A cone-shaped debris filter in a pool vacuum needs a collar at its wide end, by which wet fingers lift it out and through which it is emptied. Measured from the 1 mm wide seat in the filter's rim, the rim has a bore of 107.6 mm with a snap bead of 106.5 mm that begins 2.1 mm up; a lid on the pump, flat but for a cone in its middle, carries a sponge ring of 84.4 mm mean diameter and 6.4 mm width, which must be met at 19.5 mm and then presses with about 25 N, and the lid's 94 mm plug reaches down to 23.5 mm, below a face at 28 mm. No dirt may pass the joint; the part lives in chlorinated water, and the yearly need is 30,000.

The collar has three jobs, and each gets its own feature.

To stay in the filter, a flange of 107.4 mm and 2 mm thickness snaps under the bead with 0.45 mm of overlap a side. PP gives enough for that.

To be gripped, the wall rises to 26.5 mm, 1.5 mm short of the lid's face, and has 12 ribs on its outside.

To seal, an inner lip rises to 19.5 mm and ends in a rounded edge 3.6 mm wide, narrower than the sponge, so the ring may sit a little off centre. The lip slopes inward from the wall like a funnel, so dirt slides off it when the filter is turned over. The flange's flat underside does hold some back: it stands 5 mm inward from the filter's wall, and this ledge must be rinsed clean. The lip's opening is still 81 mm.

The part is injection moulded, parted at the top of the flange. The gate sits on a flat 0.5 mm deep, where its scar clears the filter's bore.

The part in build123d (millimetres):

```python
"""Filter cap. The ribbed collar by which the filter is lifted out; the gasket, a sponge ring on the pump's lid, seals against it."""

from math import radians, sin, tan
from build123d import *

DRAFT = 0.6
FILTER_RIM_R = 57.5
CAP_SEAT, CAP_R, CAP_END, CAP_PLAY, FLUTES = 217, 49.5, 243.5, 1.5, 12
CAP_FLANGE, GATE_FLAT = 2, 0.5  # the gate's scar lies on a flat of the flange, clear of the filter's bore
LID_DEPTH = 4.5
GASKET_R = 42.2
GASKET_SQUEEZED = 4
CUT = Mode.SUBTRACT


def outline(*corners, closed=True):
    """A wire through corners (x, y), or (x, y, radius) where the corner is rounded."""
    points, runs = [Vector(*c[:2]) for c in corners], []
    for k, (corner, p) in enumerate(zip(corners, points)):
        if len(corner) < 3:
            runs.append([p])
            continue
        a, b = (points[k - 1] - p).normalized(), (points[(k + 1) % len(points)] - p).normalized()
        half, r = radians(a.get_angle(b)) / 2, corner[2]
        runs.append([p + a * (r / tan(half)), p + (a + b).normalized() * (r / sin(half) - r), p + b * (r / tan(half))])
    edges = []
    for run, following in zip(runs, runs[1:] + (runs[:1] if closed else [])):
        edges += [Edge.make_three_point_arc(*run)] if len(run) == 3 else []
        edges.append(Edge.make_line(run[-1], following[0]))
    return Wire(edges)


def block(x0, x1, y0, y1, z0, z1):
    return Solid.make_box(x1 - x0, y1 - y0, z1 - z0, Plane((x0, y0, z0)))


def turned(*profile, angle=360):
    """A profile of (radius, z) turned about Z."""
    return Solid.revolve(Plane.XZ * Face(outline(*profile)), angle, Axis.Z)


def raised(face, z0, z1, draft=DRAFT):
    """A face of the XY plane, at z0, narrowing toward z1."""
    solid = Solid.extrude(Pos(0, 0, z0) * face, (0, 0, z1 - z0))
    sides = [f for f in solid.faces() if f.bounding_box().size.Z > 0.01]
    return solid.draft(sides, Plane((0, 0, z0), z_dir=(0, 0, z1 - z0)), draft) if draft else solid


LID_FACE = CAP_END + CAP_PLAY - LID_DEPTH
CAP_BEAD = LID_FACE - GASKET_SQUEEZED - CAP_SEAT

height, flange, bead = CAP_END - CAP_SEAT, FILTER_RIM_R - 3.8, CAP_BEAD
with BuildPart() as cap:
    add(turned((CAP_R - 1.7, 0), (flange, 0), (flange, CAP_FLANGE), (CAP_R + 0.4, CAP_FLANGE), (CAP_R - 0.2, height), (CAP_R - 1.9, height), (CAP_R - 2.1, bead - 5), (CAP_R - 1.9, bead - 8)))
    add(turned((CAP_R - 1.8, bead - 9.5), (CAP_R - 1, bead - 9.5), (CAP_R - 1, bead - 4), (GASKET_R + 2.1, bead - 4, 0.6), (GASKET_R + 1.8, bead, 0.5), (GASKET_R - 1.8, bead, 0.5),
               (GASKET_R - 1.7, bead - 3.4)))  # funnel lip that the gasket bears on
    with PolarLocations(0, FLUTES, 180 / FLUTES):
        add(raised(Face(outline((CAP_R - 1, -5.4), (CAP_R + 1.9, -2.6), (CAP_R + 1.9, 2.6), (CAP_R - 1, 5.4))), CAP_FLANGE, height - 0.5))
    add(block(flange - GATE_FLAT, flange + 1, -10, 10, 0, CAP_FLANGE), mode=CUT)

result = cap.part
```
